- Seals the joint between a suction duct and the blower above it.
- Datum: top of the duct, on the axis of its hole.
- The duct's hole is 24 mm in diameter. On one side the flat round it is under 2 mm wide, then falls away in a 4 mm radius.
- The blower's inlet, 23 mm in diameter, faces it 5.4 mm higher. The blower is fixed elsewhere and hangs in rubber.
- Between them the seal passes a 35 mm hole in a fixed plate.
- Suction reaches 4,000 Pa. The blower turns at 26,000 rpm, and its hum must not reach the duct.
- The blower is set down onto the seal from above.
- 60,000 a year.

The seal has to fill a 5.4 mm gap without becoming a second mount for the blower. Soft closed-cell foam does both: it closes uneven faces at a light push and passes little vibration. Open-cell foam won't do, as the suction would draw air straight through the ring.

I cut a plain ring, 34 mm outside and 24 mm inside, from 8 mm sheet. Closing to 5.4 mm squeezes it by a third, enough to keep contact when the blower moves in its rubber.

The outside leaves 0.5 mm to the plate's hole, which also centres the ring while the blower is lowered. The inside matches the duct, so no foam hangs in the air stream.

The 5 mm width matters on the side where the duct rounds off. There only the inner part bears fully, and the rest sags over the radius.

A steel-rule die cuts it flat from sheet, without a mould.

The model, in CadQuery:

```python
"""Blower gasket."""

import cadquery as cq

thickness = 8

result = cq.Workplane("XY").circle(34 / 2).circle(24 / 2).extrude(thickness)
```
